Design the propeller that turns anticlockwise, seen from above, on a 70 g drone with four rotors. Two per craft, 100,000 a year.

Heights are from the top of the motor can, on its axis. The plain 1.0 mm steel shaft ends at 5.3 mm; a bearing collar 2.8 mm across stands up to 0.5 mm. The neighbouring axes are 84.9 mm away, and the craft must stay within 45 mm of this axis on its outer sides. The body's shoulder comes up to 1.1 mm at 35 mm from the axis and keeps rising inward.

Lift wanted: 18 gf at 13,400 rpm and 36 gf at 18,700 rpm, where the motor gives 2.5 mN·m. It is pushed on with up to 50 N, must not slip or fly off, and will hit furniture.

Blades that hit furniture should bend rather than snap, so the material is unfilled PA6, injection moulded with hub and blades in one.

Two blades reach 34.8 mm, just short of the body's shoulder. They leave the hub 3.6 mm above the can and curve up another 0.55 mm at the tips, which adds to the gap. The chord is widest, 9.2 mm, at 19 mm radius. Blade angle falls from 38° at the root to 11° at the tip, because the tip moves faster through the same inflow. At 18,700 rpm the tip runs at 68 m/s, and spinning stresses a plain blade by only about 2.6 MPa.

The hub clears the bearing collar by 0.3 mm. Its 1.03 mm bore guides the shaft, and three flats, 0.94 mm across and 2 mm long, grip it. At an estimated 35 N of grip they hold 35 × 0.5 = 17.5 mN·m, seven times the motor's torque.

The part in CadQuery (millimetres):

```python
"""Propeller CCW. z = 0 is the hub's underside, 0.8 mm above the top of the motor can; MOTOR_Z and HUB_Z count from the ground under the craft."""

from math import radians, tan
import cadquery as cq

MOTOR_Z = 16.5
HUB_D, HUB_Z, HUB_H, BLADE_Z = 4.6, 37.3, 6.4, 2.8
SHAFT_PLAY, SHAFT_GRIP, GRIP_L = 0.03, 0.06, 2  # the bore guides the 1 mm motor shaft, and three flats at its end grip it with about 35 N
BLADE_ROWS = [
    (1, 1.6, -1.7, 38, 1.3),
    (5, 2.6, -3, 31, 1.1),
    (12, 3.6, -4.4, 24, 0.95),
    (19, 3.9, -4.8, 18.5, 0.9),
    (26, 3.5, -4.3, 15, 0.85),
    (31, 2.7, -3.5, 12.5, 0.8),
    (35.2, 1.6, -2.4, 11, 0.75),
]
PROP_R, TIP_R, BLADE_EDGE, CAMBER = 34.8, 1.6, 0.4, 0.03
TIP_RISE = 0.55  # the blades curve up toward their tips, away from the body's shoulder
CAN_L = 20
SHAFT_D = 1
SHAFT_OUT = 5.3


def between(rows, t):
    """The row at t on smooth curves that pass through the given rows and never overshoot them."""
    k = max(i for i in range(len(rows) - 1) if i == 0 or rows[i][0] <= t)
    h = rows[k + 1][0] - rows[k][0]
    f = (t - rows[k][0]) / h

    def slope(i, j):
        p, q = ((rows[n + 1][j] - rows[n][j]) / (rows[n + 1][0] - rows[n][0]) for n in (max(i - 1, 0), min(i, len(rows) - 2)))
        return 2 * p * q / (p + q) if p * q > 0 else 0

    return (t, *((1 - f) ** 2 * ((1 + 2 * f) * rows[k][j] + f * h * slope(k, j)) + f * f * ((3 - 2 * f) * rows[k + 1][j] + (f - 1) * h * slope(k + 1, j)) for j in range(1, len(rows[0]))))


def evenly(rows, count):
    return [between(rows, rows[0][0] + (rows[-1][0] - rows[0][0]) * k / (count - 1)) for k in range(count)]


def blade_sections():
    """For each station: its plane, and leading edge, middle and trailing edge of the camber line with the thickness there."""
    for r, lead, trail, angle, thickness in evenly(BLADE_ROWS, 12):
        rise, middle, height = tan(radians(angle)), (lead + trail) / 2, BLADE_Z + TIP_RISE * (r / PROP_R) ** 4
        line = [(v, height + (v - middle) * rise + lift) for v, lift in ((lead, 0), (middle, CAMBER * (lead - trail)), (trail, 0))]
        yield cq.Workplane("YZ", origin=(r, 0, 0)), line, (BLADE_EDGE, thickness, BLADE_EDGE)


def make_propeller_ccw():
    sections = []
    for plane, line, thickness in blade_sections():
        back, face = ([(v, z + side * t / 2) for (v, z), t in zip(line, thickness)] for side in (1, -1))
        section = plane.moveTo(*back[0]).threePointArc(back[1], back[2]).lineTo(*face[2]).threePointArc(face[1], face[0]).close()
        sections.append(section.val())

    lead, trail = between(BLADE_ROWS, PROP_R)[1:3]
    tip = (
        cq.Workplane("XY", origin=(0, 0, -2))
        .polyline([(0, -10), (PROP_R - 8, -10), (PROP_R - 8, trail - 3.2), (PROP_R, trail + 0.1), (PROP_R, lead - 0.1), (PROP_R - 8, lead + 3.2), (PROP_R - 8, 10), (0, 10)])
        .close()
        .extrude(12)
        .edges("|Z")
        .edges(">X")
        .fillet(TIP_R)
    )
    blade = cq.Workplane(obj=cq.Solid.makeLoft(sections)).intersect(tip)

    hub = (
        cq.Sketch()
        .polygon([(0, 0), (HUB_D / 2 - 0.05, 0), (HUB_D / 2, BLADE_Z), (HUB_D / 2 - 0.05, HUB_H), (0, HUB_H), (0, 0)])
        .vertices(">XY")
        .fillet(1.7)
    )
    propeller = (
        cq.Workplane("XZ")
        .placeSketch(hub)
        .revolve(360, (0, 0, 0), (0, 1, 0))
        .union(blade)
        .union(blade.rotate((0, 0, 0), (0, 0, 1), 180))
    )

    bore, flat, depth = (SHAFT_D + SHAFT_PLAY) / 2, (SHAFT_D - SHAFT_GRIP) / 2, MOTOR_Z + CAN_L + SHAFT_OUT - HUB_Z
    propeller = propeller.cut(
        cq.Workplane("XZ")
        .polyline([(0, 0), (bore + 0.3, 0), (bore, 0.3), (bore, depth), (0, depth)])
        .close()
        .revolve(360, (0, 0, 0), (0, 1, 0))
    )
    grip = (
        cq.Workplane("XZ")
        .polyline([(flat, depth), (flat, depth - GRIP_L), (flat + 0.1, depth - GRIP_L - 0.5), (flat + 0.1, depth)])
        .close()
        .extrude(0.25, both=True)
    )
    for angle in (0, 120, 240):
        propeller = propeller.union(grip.rotate((0, 0, 0), (0, 0, 1), angle))
    return propeller


result = make_propeller_ccw()
```
